A plastic guide plate inside each track loop of a 30 kg robot carries the belt. Three M5 bolts in a horizontal row hold it off the hull wall, and this part sets the distance at each bolt.

- Wall face to guide face: 39 mm.
- Below, the flat roof of a battery box lies 9 mm under the bolt's axis.
- Above, the belt's lugs pass 9 mm over the axis when the belt rests on the guide.
- When the track rides over an obstacle, the guide may take the robot's whole weight, 294 N, at 45 mm from the wall.
- Mud, water and grit; 180 a year.

Room above and below decides the diameter. There are 18 mm between box roof and passing lugs, so a 14 mm tube leaves 2 mm on each side for dirt and belt movement.

The bore is 5.5 mm, a normal clearance for M5. That leaves a wall of 4.25 mm and a broad end face against the plastic guide. With the load shared by three, each tube sees 98 N × 45 mm = 4.4 N m. On a section of 263 mm³ that is 17 MPa, and about 50 MPa if one tube took it all. 6061 carries either easily.

But the tube only butts against the wall, so the bolt's pull must keep it from tipping over its rim, about 6 mm from the axis. That takes 0.74 kN with the load shared and 2.2 kN if one tube took it all. A steel M5 bolt bears both; the guide's HDPE, which yields at about 25 MPa, does not. Under the 10 mm washer now drawn at each bolt head it sees 13 MPa and 40 MPa. Wide washers, 15 mm across, bring the 40 MPa down to 14 MPa, but on the guide's other face the tube's own end still presses with 19 MPa, and HDPE creeps under such a standing load until the bolt is slack. So each hole in the guide must be opened for a steel sleeve, 8 mm across with a 5.5 mm bore and 12 mm long, as the guide is thick. The bolt then clamps metal on metal, and 2.2 kN puts 83 MPa on the sleeve. The 10 mm washers must still be changed for the wide ones, which keep the guide on its sleeves.

It is turned from bar and cut to 39 mm, with both outer edges broken by 0.3 mm. Anodising protects it in the wet.

The model, in FreeCAD:

```python
"""Guide spacer."""

import FreeCAD as App
import Part
from FreeCAD import Vector

CLEARANCE = {3: 3.4, 4: 4.5, 5: 5.5, 6: 6.6, 8: 9}  # ISO 273
TRACK_X = 168
HULL_X = 123
GUIDE_T = 12
GUIDE_SPACER_D = 14
GUIDE_X = TRACK_X - GUIDE_T / 2


def rims(part, *circles):
    """The round edges about the z axis with these (diameter, z)."""
    return [e for e in part.Edges if isinstance(e.Curve, Part.Circle)
            and any(abs(e.Curve.Radius - d / 2) < 1e-4 and (e.Curve.Center - Vector(0, 0, z)).Length < 1e-4 for d, z in circles)]


outside = GUIDE_SPACER_D
bore = CLEARANCE[5]
length = GUIDE_X - HULL_X

tube = Part.makeCylinder(outside / 2, length).cut(Part.makeCylinder(bore / 2, length))
tube = tube.makeChamfer(0.3, rims(tube, (outside, 0), (outside, length)))

result = tube
Part.show(result)
```
